A steel drive tube, 40 mm outside, runs through a robot's forearm. A lip seal must keep a reducer's grease from following it, but the tube is soft and as drawn, and would soon be grooved.

- Provide a running track on the tube for a 50 × 62 × 7 rotary shaft seal.
- The tube enters the seal blind, from the seal's dry side, with about a metre of tube behind it.
- Measured from the lip, the reducer's input sleeve, with a 44 mm bore, begins 18 mm further on the grease side.
- On the dry side the bore round the tube is 56 mm.
- Up to 1700 rpm, both ways.
- No load but the lip's friction. 400 a year.

Only a short length of the tube needs to be hard and smooth, so a separate ring costs less than treating the whole tube. At 1700 rpm the lip rubs at π × 0.05 × 28 = 4.4 m/s, which calls for a hardened, ground track.

The ring is turned from C45 hollow bar, 26 mm long. Its outside is then induction-hardened to 55 HRC or more, 1 to 2 mm deep, and plunge-ground to Ra 0.2 to 0.8, since the spiral marks of turning would pump grease past the lip in one direction. Each ring is bored to suit its own tube, since drawn tube of this size is sold to ±0.15 mm, and one of 40.15 mm wouldn't enter a fixed bore of 40.1. The tube is measured over the end that the ring slides along, and the ring is bored 0.1 mm over the widest reading, so to between 39.95 and 40.25 mm; the two are then kept together. That leaves 0.05 mm a side for retaining compound, which holds and seals the ring without distorting the tube. The program takes the reading as `TUBE_D`, and is set here for a tube of 40 mm, with a bore of 40.1.

The leading end has a cone, 2 mm a side and 4.5 long, that opens the lip as the tube is pushed in blind. The lip then runs some 9 mm from that end, clear of the cone, and the ring stops 9 mm short of the reducer's input. Outside it measures 49.96 mm, which clears the 56 mm bore by 3 a side.

The part in build123d (millimetres):

```python
"""Seal sleeve. The hard track of the J4 lip seal, bonded on the drive tube.

z runs along the tube, from the grease side to the dry side. The lip rubs at z = 255.
"""

import math
from typing import NamedTuple
from build123d import *

RIGHT = Rot(90, 0, 0)
LEAD = 0.5  # lead-in chamfer
SLIP = 0.04  # play of pilots, off the shaft
LIP_LEAD = (2, 4.5)  # the cone on a shaft that enters a lip seal, DIN 3760: a side, and long
ORING_RAMP = 30
PITCH = {3: 0.5, 4: 0.7, 5: 0.8, 6: 1, 8: 1.25, 10: 1.5, 12: 1.75, 16: 2, 20: 2.5}


class Turned(NamedTuple):
    """A round piece: steps (diameter, from, to) along z. The edge at z = nose leads into a lip seal; `bell` rounds the bore's mouths."""

    outside: list
    inside: list = []
    grooves: list = []
    nose: float = None
    bell: float = 0


def oblong(w, h, r=0, x=0, y=0):
    return [(x - w / 2, y - h / 2, r), (x + w / 2, y - h / 2, r), (x + w / 2, y + h / 2, r), (x - w / 2, y + h / 2, r)]


def inset(outline, by):
    """An anticlockwise outline with its sides moved inward."""
    moved = []
    for before, here, after in zip(outline[-1:] + outline[:-1], outline, outline[1:] + outline[:1]):
        a, b = ((Vector(*q[:2]) - Vector(*p[:2])).normalized().rotate(Axis.Z, 90) for p, q in ((before, here), (here, after)))
        corner = Vector(*here[:2]) + (a + b) * (by / (1 + a.dot(b)))
        moved.append((corner.X, corner.Y, *(max(r - by, 5) for r in here[2:])))
    return moved


J4_SEAT = 252
SEALS = {"J1": (70, 90, 10), "J3": (50, 62, 7), "J4": (50, 62, 7), "J5": (65, 80, 8)}
TUBE_D = 40  # the widest reading of this ring's own tube, 39.85 to 40.15; the bore follows it
SEAL_SLEEVE = Turned([(SEALS["J4"][0] - SLIP, J4_SEAT - 6, J4_SEAT + 20)], [(TUBE_D + 0.1, J4_SEAT - 6, J4_SEAT + 20)], nose=J4_SEAT - 6)


def outline_face(corners, at=Location()):
    """A face inside straight sides and rounded corners."""
    runs = []
    for before, here, after in zip(corners[-1:] + corners[:-1], corners, corners[1:] + corners[:1]):
        p, r = Vector(*here[:2]), here[2] if len(here) > 2 else 0
        a, b = (Vector(*before[:2]) - p).normalized(), (Vector(*after[:2]) - p).normalized()
        half = math.radians(a.get_angle(b)) / 2
        runs.append([p + a * (r / math.tan(half)), p + (a + b).normalized() * (r / math.sin(half) - r),
                     p + b * (r / math.tan(half))] if r else [p])
    sides = []
    for run, following in zip(runs, runs[1:] + runs[:1]):
        if len(run) == 3:
            sides.append(Edge.make_three_point_arc(*run))
        if (following[0] - run[-1]).length > 1e-6:
            sides.append(Edge.make_line(run[-1], following[0]))
    return at * Face(Wire(sides))


def prism(corners, z0, z1, at=Location()):
    return at * Solid.extrude(outline_face(corners, Pos(0, 0, z0)), (0, 0, z1 - z0))


def rod(d, z0, z1, at=Location()):
    return at * Solid.make_cylinder(d / 2, z1 - z0, Plane((0, 0, z0)))


def spun(corners, at=Location()):
    """An outline in radius and z, revolved about z."""
    return at * Solid.revolve(outline_face(corners, RIGHT), 360, Axis.Z)


def tap_drill(m):
    return round(m - PITCH[m] + 0.001, 1)


def drilled(cut):
    """Diameter and depth of the drill that goes first."""
    if cut.kind == "tap":
        return tap_drill(cut.d), cut.depth + 1.6 * PITCH[cut.d]
    return (cut.d - 0.3, cut.depth + 1) if cut.kind == "ream" else (cut.d, cut.depth)


def cutter(cut):
    """The metal that a machined feature takes away. This ring has none."""
    r, depth = cut.d / 2, cut.depth
    if cut.kind == "back" and not cut.size:
        return rod(2 * cut.d, -depth, 0, cut.at) - rod(cut.d, -depth, 0, cut.at)
    if cut.kind in ("flat", "back"):
        return prism(oblong(*cut.size, r), -depth, 0, cut.at)
    if cut.kind == "rim":
        return prism(cut.size, -depth, 0, cut.at) - prism(inset(cut.size, cut.d), -depth, 0, cut.at)
    if cut.kind in ("lead", "ramp"):
        flare = depth * math.tan(math.radians(ORING_RAMP)) if cut.kind == "ramp" else depth
        return spun([(0, 0), (r + flare, 0), (r, -depth), (0, -depth)], cut.at)
    if cut.kind == "seat":
        return spun([(0, 0), (r + LEAD, 0), (r, -LEAD), (r, -depth), (0, -depth)], cut.at)
    if cut.kind in ("round", "spot"):
        return rod(cut.d, -depth, 0, cut.at)
    d, deep = drilled(cut)
    pilot = [(d / 2, -depth), (d / 2, -deep)] if deep > depth else []
    return spun([(0, 0), (r, 0), (r, -depth), *pilot, (0, -deep - d / 2 / math.tan(math.radians(cut.point / 2)))], cut.at)


def machine(cuts):
    """Takes the cuts out of the part that is being built."""
    for kinds in (("round", "flat", "rim", "back"), ("seat",), ("spot", "lead", "ramp"), ("drill", "tap", "ream")):
        if tools := [cutter(cut) for cut in cuts if cut.kind in kinds]:
            add(tools, mode=Mode.SUBTRACT)


def stepped(steps, out, nose=None, lead=LEAD):
    """Radius and z along steps, with a lead-in on each edge. out: 1 for a shaft, -1 for a bore."""
    line = []
    for k, (d, z0, z1) in enumerate(steps):
        r = d / 2
        first = k == 0 or steps[k - 1][2] < z0 or out * (d - steps[k - 1][0]) > 2 * LEAD
        last = k == len(steps) - 1 or steps[k + 1][1] > z1 or out * (d - steps[k + 1][0]) > 2 * LEAD
        (deep0, long0), (deep1, long1) = (LIP_LEAD if z == nose else (lead, lead) for z in (z0, z1))
        line += [(r - out * deep0, z0), (r, z0 + long0)] if first else [(r, z0)]
        line += [(r, z1 - long1), (r - out * deep1, z1)] if last else [(r, z1)]
    return line


def bores(steps):
    """The steps of a bore, parted where metal stands between them."""
    gap = next((k for k in range(1, len(steps)) if steps[k - 1][2] < steps[k][1]), None)
    return [steps[:gap], steps[gap:]] if gap else [steps] * bool(steps)


def about_axis(line):
    return spun([(0, line[0][1]), *line, (0, line[-1][1])])


piece = SEAL_SLEEVE
cuts = ()

with BuildPart() as part:
    add(about_axis(stepped(piece.outside, 1, piece.nose)))
    for bore in bores(piece.inside):
        add(rod(*bore[0]) if piece.bell else about_axis(stepped(bore, -1)), mode=Mode.SUBTRACT)
    if piece.bell:
        fillet(edges().filter_by(GeomType.CIRCLE).group_by(SortBy.RADIUS)[0], piece.bell)
    for d, z0, z1 in piece.grooves:
        add(rod(d + 20, z0, z1) - rod(d, z0, z1), mode=Mode.SUBTRACT)
    machine(cuts)

result = part.part
```
